A hanging mast, a 65 mm square tube, needs a top plate by which it is attached to a swivel spindle. The spindle's 125 mm flange has four M12 threads on a 94 × 40 mm rectangle, and below it a 6 mm brake disc is clamped in between; a 40 mm spigot reaches 6 mm past the disc. The mast is centred on the axis with its sides parallel to that rectangle, and the screws go in from below, beside it. It carries 1.2 kN of weight and up to 0.45 kN·m of bending, indoors; the yearly need is ten.

With a modest load and a welded mast, mild steel S235 is enough, laser-cut as a round plate and drilled for its screws.

The plate is 131 mm across, 3 mm more all round than the flange above. A 40.4 mm hole centres it on the spigot, and four 13.5 mm holes take the screws. Their 18 mm heads stand 5.5 mm clear of the tube's sides, which leaves room for a small weld.

Bending pulls hardest where the screws are only 40 mm apart: about 5.6 kN on each of two, 14.5 mm outside the tube's wall. Each has half of the tube's 65 mm width to itself, and there a 12 mm plate sees 82 N·m / 0.78 cm³ = 105 MPa, under half of the steel's yield of 235 MPa.

CAD program (CadQuery, mm):

```python
"""Mast plate."""

import cadquery as cq

CLEAR = {5: 5.5, 6: 6.6, 8: 9, 10: 11, 12: 13.5, 16: 17.5, 20: 24}  # clearance holes
SLIP = 0.4  # play of a spigot or hub in a cut hole
SPINDLE_FLANGE_D = 125
SPINDLE_GRID = (94, 40)
SPIGOT_D = 40
MAST_PLATE_T = 12


def spindle_holes(plate):
    return (
        plate
        .circle((SPIGOT_D + SLIP) / 2)
        .rarray(*SPINDLE_GRID, 2, 2)
        .circle(CLEAR[12] / 2)
    )


plate = spindle_holes(
    cq.Workplane("XY").circle(SPINDLE_FLANGE_D / 2 + 3)
).extrude(MAST_PLATE_T)

result = plate
```
